End cover for the turning drum in a figure's shoulder; it closes the gears and carries half of the arm. Two a year.

Datum is the end face of the ring gear, on its axis. The ring is 92 mm across, with a 75 mm recess 4.5 mm deep. On an 83 mm circle it has two pegs, 5.5 mm thick and 2.5 mm high, at 0 and 180 degrees, and six holes for long 3 mm screws from 30 degrees on, whose heads sit 6.5 mm up. Inside, a 66 mm carrier turns, on a 45 x 58 x 7 mm bearing that lies 1 to 8 mm up. A pulley turns 11 mm up.

The arm's bracket bears on a flat 48 mm from the axis, at 0 degrees, with two M4 screws 12 mm to each side, 5 mm up. This end takes half of 23 N m, and 300 N from the arm's weight.

Ten millimetres of thickness is what the pulley leaves, with 1 mm to spare. Within that the bearing sits 8 mm deep against a 2 mm lip, which touches only its outer ring.

The loads are modest. Half the torque is 11.5/0.083 = 140 N on each peg, so PETG from our own printer is strong enough and costs least. As printed it isn't round enough for a bearing, so the seat and the 1.5 mm centring spigot are finished on the mill. The seat is 0.08 mm under the bearing's size. On 58 mm that stretches the plastic by only 0.14%.

The rim widens to 96 mm, with a flat 48 mm long for the arm. Two M4 inserts go in there radially, each taking about 150 N of the arm's weight. The half torque tips the bracket as well, and with the screws 24 mm apart it adds up to 11.5/0.024 = 480 N on one of them. That makes 630 N at worst, or 5 MPa on the wall of a hole 5 mm wide and 8 mm deep, which printed PETG bears. The peg holes are 5.8 mm, and are milled in one set-up with the spigot, so that both pegs bear.

CAD program (FreeCAD, mm):

```python
"""Drum lid. The ring gear's end face, from which the brief measures, is at z = 37; the pulley lies toward +z."""

import math
import FreeCAD as App
import Part
from FreeCAD import Vector

LEAD = 0.5  # lead-in chamfer
PRESS = 0.08  # on the diameter; these seats and journals are milled after printing
SLIP = 0.3  # on the diameter, round the ring's pegs
SPIGOT_PLAY = 0.04  # off a machined spigot
CLEAR = {2: 2.4, 2.5: 2.9, 3: 3.4, 4: 4.5, 5: 5.5, 6: 6.6, 8: 9}
HEAD = {2: 3.8, 2.5: 4.5, 3: 5.5, 4: 7, 5: 8.5, 6: 10, 8: 13}
INSERT_LENGTH = 8  # an insert is drawn at the size of its hole, without the knurl that melts into the wall
BEARINGS = {"6809": (45, 58, 7, 49.2), "6805": (25, 37, 7, 28.8), "6802": (15, 24, 5, 17.9), "688": (8, 16, 5, 10.6)}  # bore, outside, width, inner ring


def circle(count, d, start=0):
    """Points spread evenly on a circle of diameter d."""
    return arc([start + k * 360 / count for k in range(count)], d / 2)


def arc(angles, r):
    return [(r * math.cos(math.radians(a)), r * math.sin(math.radians(a))) for a in angles]


def grid(xs, ys):
    return [(x, y) for x in xs for y in ys]


CENTRE = [(0, 0)]
LID_Z = (37, 47)
RING_D, RING_SPIGOT, RING_SCREWS, RING_DOGS = 92, 75, circle(6, 83, 30), circle(2, 83)
RING_SCREW_SEAT, DOG_D, DOG_H = 43.5, 5.5, 2.5  # the dogs and their holes are finished in one set-up with the spigot and its seat
OUT_BEARING_Z = (3, 38)
CARRIER_D = 66
DRUM_D = 96
PAD_SCREWS = grid((-12, 12), (-18, 18))


def disc(d, z0, z1, x=0, y=0):
    return Part.makeCylinder(d / 2, abs(z1 - z0), Vector(x, y, min(z0, z1)))


def holes(d, z0, z1, at=CENTRE):
    return [disc(d, z0, z1, x, y) for x, y in at]


def seat(d, mouth, floor):
    """A bore with a lead-in at its mouth."""
    lead_in = Part.makeCone(d / 2 + LEAD, d / 2, LEAD, Vector(0, 0, mouth))
    return [disc(d, mouth, floor), lead_in]


def spigot(d, root, tip):
    """A boss with a lead-in at its tip."""
    lead_in = Part.makeCone(d / 2 - LEAD, d / 2, LEAD, Vector(0, 0, tip))
    return [disc(d, root, tip + LEAD), lead_in]


def bearing_seat(name, mouth, floor, through, play=-PRESS):
    """Its lip bears on the outer ring only."""
    _, outside, _, _ = BEARINGS[name]
    return seat(outside + play, mouth, floor) + holes(outside - 3.5, floor, through)


def screw_holes(size, top, head, bottom, at):
    """Clearance holes from the head's seat to the bottom, counterbored from the top."""
    return holes(CLEAR[size], head, bottom, at) + holes(HEAD[size] + 0.8, top, head, at)


def insert_holes(size, at, way, depth=12):
    """Seats for heat-set inserts, with room for the screw's tip behind them."""
    seats = [Part.makeCylinder((size + 1) / 2, INSERT_LENGTH, point, way) for point in at]
    tips = [Part.makeCylinder((size + 0.4) / 2, depth, point, way) for point in at]
    return seats + tips


def gear_lid():
    """The belt end of a planetary stage."""
    body = disc(RING_D, *LID_Z)
    body = body.multiFuse(spigot(RING_SPIGOT - SPIGOT_PLAY, LID_Z[0], LID_Z[0] - 1.5)).removeSplitter()
    body = body.cut(holes(DOG_D + SLIP, LID_Z[0], LID_Z[0] + DOG_H + 0.5, RING_DOGS))
    body = body.cut(holes(CARRIER_D + 2, LID_Z[0], LID_Z[0] - 1.5))
    body = body.cut(bearing_seat("6809", LID_Z[0], OUT_BEARING_Z[1] + BEARINGS["6809"][2], LID_Z[1]))
    body = body.cut(screw_holes(3, LID_Z[1], RING_SCREW_SEAT, LID_Z[0], RING_SCREWS))
    return body.removeSplitter()


def arm_pad(body, z0, z1):
    """Widens a shoulder drum's end, with a pad for the arm on +x."""
    r = DRUM_D / 2
    x = math.sqrt(r**2 - 24**2)  # where the pad's sides meet the drum
    a, b, c, d = Vector(x, -24, z0), Vector(r, -24, z0), Vector(r, 24, z0), Vector(x, 24, z0)
    outline = Part.Wire([
        Part.LineSegment(a, b).toShape(),
        Part.LineSegment(b, c).toShape(),
        Part.LineSegment(c, d).toShape(),
        Part.Arc(d, Vector(-r, 0, z0), a).toShape(),
    ])
    pad = Part.Face(outline).extrude(Vector(0, 0, z1 - z0))
    pad = pad.cut(disc(RING_D - 2, z0, z1))
    body = body.fuse(pad).removeSplitter()
    inserts = [Vector(r, y, (z0 + z1) / 2) for y, _ in PAD_SCREWS[::2]]
    return body.cut(insert_holes(4, inserts, Vector(-1, 0, 0), 10)).removeSplitter()


lid = arm_pad(gear_lid(), *LID_Z)

result = lid
Part.show(result)
```
